Between a robot's waist and its shoulders one upright carries the whole torso. It stands on a flat steel foot and ends under a level shoulder bar, 25 mm square, whose underside is 109.5 mm higher and whose centre is 32 mm further forward; both are steel and are joined to it permanently. A guest leaning on the hands puts 100 N down, 259 mm ahead of its base, and a cable bundle rising behind is held by a tie whose stem snaps into a 4.2 mm hole, 16 mm from the foot along the upright's middle line, and grips a wall up to 2.1 mm thick. The frame is coated and lives indoors; 120 a year.

A shift of 32 mm over a rise of 109.5 mm asks for a straight piece leaning 16.3 degrees, 114 mm long. I saw it from 25 x 25 x 2 mild steel tube with both ends cut at that angle, so each end sits flat for welding. Its front and back walls then stand under the shoulder bar's own.

The lean on the hands gives 26 N m near the base. The weakest section is at the cable tie's hole, which takes metal from the front and back walls just where bending is greatest: 26,000 / 1,090 = 24 MPa, a tenth of what the steel bears.

The 4.2 mm hole goes through both walls. It holds the tie at the back, and before that it vents the tube, which the two welds would otherwise seal.

CAD program (CadQuery, mm):

```python
"""Spine. Leans forward from the foot to the shoulder bar; both ends are cut level.

Drawn with its length along z, so the ends slant here. The origin is the middle of its lower end, and -y is the front.
"""

import math
import cadquery as cq

BOW_Z = 1040
THICK = 4
TUBE = 25
TUBE_WALL = 2
VENT = 4.2
ROCKER_TOP = 84
FRAME_Z = BOW_Z + ROCKER_TOP
SPINE_Y = 4
BAR_Y = -28
BAR_Z = 1250
SPINE_RISE = BAR_Z - TUBE / 2 - FRAME_Z - THICK
SPINE_TILT, SPINE_L = math.degrees(math.atan2(SPINE_Y - BAR_Y, SPINE_RISE)), math.hypot(SPINE_Y - BAR_Y, SPINE_RISE)
SPINE_VENT = 16

half = TUBE / 2
slant = half * math.tan(math.radians(SPINE_TILT))
bore = cq.Workplane("XY").rect(TUBE - 2 * TUBE_WALL, TUBE - 2 * TUBE_WALL).extrude(2 * SPINE_L, both=True)
vent = cq.Workplane("XZ").center(0, SPINE_VENT).circle(VENT / 2).extrude(TUBE, both=True)

result = (
    cq.Workplane("YZ")
    .polyline([(-half, slant), (half, -slant), (half, SPINE_L - slant), (-half, SPINE_L + slant)])
    .close()
    .extrude(half, both=True)
    .edges("|Z")
    .fillet(TUBE_WALL)
    .cut(bore)
    .cut(vent)
)
```
